Two round guides carry the carriage of a linear slide on ball bushings with a 30 mm bore. We need 1,000 a year. Measured from the drive end, a clamping block grips the first 39 mm and another the last 28 mm, with 540 mm between them. Nothing may stand out beyond either block.

A rail supports the guide from below along the free length. Its M8 cap screws come up at 107, 246, 385 and 524 mm from the drive end and reach 11 mm into the guide. The bushings' balls roll directly on the surface, with up to 1,440 N on each bushing, and rubber wipers with a slightly smaller bore are pushed on over the end. Sideways load can pull 6.6 kN on one screw.

Balls running on the surface call for hardened, ground shafting, bought at 30 mm diameter. Only the ends and the holes are worked.

The length is 39 + 540 + 28 = 607 mm, so both ends lie flush with their blocks. A 0.8 mm chamfer leads the shaft into bushings and wipers.

Four M8 threads, 14 mm deep, take the rail's screws with 3 mm to spare. At 6.6 kN the screw sees 180 MPa. The tapping holes go 17.75 mm deep plus the drill's point, which leaves 11 mm of steel above them, so the running surface on top and at the sides stays whole.

The model, in OpenSCAD:

```openscad
// Shaft, along X, with its drive end at -X and its screw holes below.
//
// The origin is on its axis at half its length. BOLT_X counts from the middle
// between the end blocks, which lies at x = -SHAFT_X.

$fn = 96;

SPAN = 540;  // between the end blocks
SHAFT_D = 30;
PITCH = 1.25;  // M8, ISO metric coarse
CORE = 6.8;
DRILL_POINT = 140;
BOLT_X = [for (k = [0:3]) -202 + 139 * k];
SHAFT_SCREW = 8;
SHAFT_TAP = 14;
SHAFT_CHAMFER = 0.8;
DRIVE_T = 39;
FAR_T = 28;
SHAFT_L = DRIVE_T + SPAN + FAR_T;
SHAFT_X = (FAR_T - DRIVE_T) / 2;
eps = 0.01;

// A blind tapped hole is drilled three pitches deeper than its thread.
function drill_depth(thread_length) = thread_length + 3 * PITCH;

module drilled(d, depth) {
    translate([0, 0, -depth])
        cylinder(d = d, h = depth + eps);
}

// A hole that ends in the drill's point.
module pointed(d, depth) {
    point = d / 2 / tan(DRILL_POINT / 2);
    rotate_extrude()
        polygon([
            [0, -depth - point],
            [d / 2, -depth],
            [d / 2, eps],
            [0, eps]
        ]);
}

module chamfered_rod(d, l, c) {
    rotate_extrude()
        polygon([
            [0, -l / 2],
            [d / 2 - c, -l / 2],
            [d / 2, -l / 2 + c],
            [d / 2, l / 2 - c],
            [d / 2 - c, l / 2],
            [0, l / 2]
        ]);
}

module shaft() {
    difference() {
        rotate([0, 90, 0])
            chamfered_rod(SHAFT_D, SHAFT_L, SHAFT_CHAMFER);

        // underside
        for (x = BOLT_X)
            translate([x - SHAFT_X, 0, -SHAFT_D / 2])
                rotate([180, 0, 0]) {
                    drilled(SHAFT_SCREW, SHAFT_TAP);
                    pointed(CORE, drill_depth(SHAFT_TAP));
                }
    }
}

shaft();
```
